- Lid of a ceramic cup that surrounds a valve's ball; the two together keep slurry off the steel.
- Datum: ball centre; this part lies toward −x.
- Cup: rim at x = −29, 98 inside and 107.5 outside. A 100 × 4 O-ring seals the joint; the two parts must not touch.
- Steel pocket: 108 bore to x = −42, tapering to 82 at the floor, x = −50, with elastic bedding between.
- Seat: 77.5 across, from x = −34 to −41, free to retreat 0.15 and to centre itself on the ball. A 64 × 2.5 O-ring in its back seals against this part and presses the seat on the ball.
- Sleeve from the pipe side: 69.7 tube, 60 bore, nose at x = −45, carrying a 69 × 2.5 O-ring that this part slides over.
- 16 bar, 24 in test; −20 to 150 °C; 1,000 a year.

Three O-ring joints, one of them the seat's, meet in one ring, and its inside is in the slurry. Alumina bears the wear. It is pressed isostatically and fired; then cone, rim and step are ground as one profile, so they run true to each other. The floor, the seat's recess and the rebate for the sleeve's ring are ground too, true to that profile: firing holds only about 1%, which on the rebate's 73.7 mm would leave the ring squeezed by anything from 5 to 35%.

The step at x = −32.1 leaves 3.1 mm to the cup's rim, squeezing the 4 mm O-ring by 22%. A 97 mm nose inside the ring ends at x = −30, still 1 mm short of the cup.

The outside is 107.5 mm, for 0.25 mm of bedding. Its cone follows the pocket to the floor.

The seat's recess is 78 mm across and reaches x = −41.15: 0.5 mm of play to centre, 0.15 mm to retreat. On the pipe side a 73.7 mm rebate squeezes the sleeve's ring by 20%. Its 20° mouth with rounded edges compresses the ring gradually as the liner goes on.

The part in FreeCAD (millimetres):

```python
"""Cap liner. The cup's lid; it meets the cup only through the O-ring on its step."""

import FreeCAD as App
import Part
from FreeCAD import Vector
from math import radians, sin, tan

BORE = 60
BED = 0.5
SLEEVE_BED = 0.3
EDGE = 0.5
GROOVE_W = 3.4
GROOVE_DEPTH = 2
LEAD_ANGLE = 20
REBATE_LEAD = 1.2
LEAD_SLOPE = tan(radians(LEAD_ANGLE))
SLEEVE_D = 70
SLEEVE_X = 45
POCKET_D = 108
CAP_CONE_X = 42
FLOOR_D = 82
FLOOR_X = 50
REBATE_D = SLEEVE_D - SLEEVE_BED + 2 * GROOVE_DEPTH
REBATE_X = FLOOR_X - GROOVE_W
SOCKET_D, SOCKET_X = SLEEVE_D + 1, SLEEVE_X - EDGE  # a liner stands clear of its sleeve's end
CUP_X = 30
RIM_X = -29
LINER_RING_D = 100
LINER_RING_ROOM = 3.1
LINER_STEP_D, LINER_STEP_X = LINER_RING_D - 3, RIM_X - LINER_RING_ROOM
SEAT_D = 77.5
SEAT_BACK = 41
FLOAT = 0.15
RECESS_D, RECESS_X = SEAT_D + EDGE, SEAT_BACK + FLOAT


def outline(*corners):
    """A polygon; a corner given as (u, v, radius) is rounded."""
    points = [Vector(c[0], c[1], 0) for c in corners]
    bends = []  # the points where each corner starts, peaks and ends
    for i, (p, corner) in enumerate(zip(points, corners)):
        if len(corner) == 2:
            bends.append([p])
            continue
        radius = corner[2]
        back = (points[i - 1] - p).normalize()
        ahead = (points[(i + 1) % len(points)] - p).normalize()
        half = back.getAngle(ahead) / 2
        reach = radius / tan(half)
        middle = p + (back + ahead).normalize() * (radius / sin(half) - radius)
        bends.append([p + back * reach, middle, p + ahead * reach])
    edges = []
    for i, bend in enumerate(bends):
        edges.append(Part.LineSegment(bends[i - 1][-1], bend[0]).toShape())
        if len(bend) == 3:
            edges.append(Part.Arc(*bend).toShape())
    return Part.Face(Part.Wire(edges))


def rebate_mouth():
    """Corners of the lead-in by which a liner goes over its sleeve's O-ring."""
    return [(FLOOR_X - REBATE_LEAD, REBATE_D / 2, EDGE), (FLOOR_X, REBATE_D / 2 + REBATE_LEAD * LEAD_SLOPE, EDGE)]


def liner_floor(side, cone_x):
    """Corners of a liner from the seat's recess, through the sleeve's socket, to its outside; side is 1 in the body and -1 in the cap."""
    corners = [(CUP_X, RECESS_D / 2, EDGE), (RECESS_X, RECESS_D / 2, EDGE), (RECESS_X, BORE / 2), (SOCKET_X, BORE / 2),
               (SOCKET_X, SOCKET_D / 2, EDGE), (REBATE_X, SOCKET_D / 2), (REBATE_X, REBATE_D / 2, EDGE), *rebate_mouth(),
               (FLOOR_X, FLOOR_D / 2 - BED), (cone_x - BED, (POCKET_D - BED) / 2)]
    return [(side * x, *rest) for x, *rest in corners]


profile = outline(*liner_floor(-1, CAP_CONE_X), (LINER_STEP_X, (POCKET_D - BED) / 2, 0.3),
                  (LINER_STEP_X, LINER_STEP_D / 2, EDGE), (-CUP_X, LINER_STEP_D / 2, EDGE))
liner = profile.revolve(Vector(0, 0, 0), Vector(1, 0, 0), 360)

result = liner
Part.show(result)
```
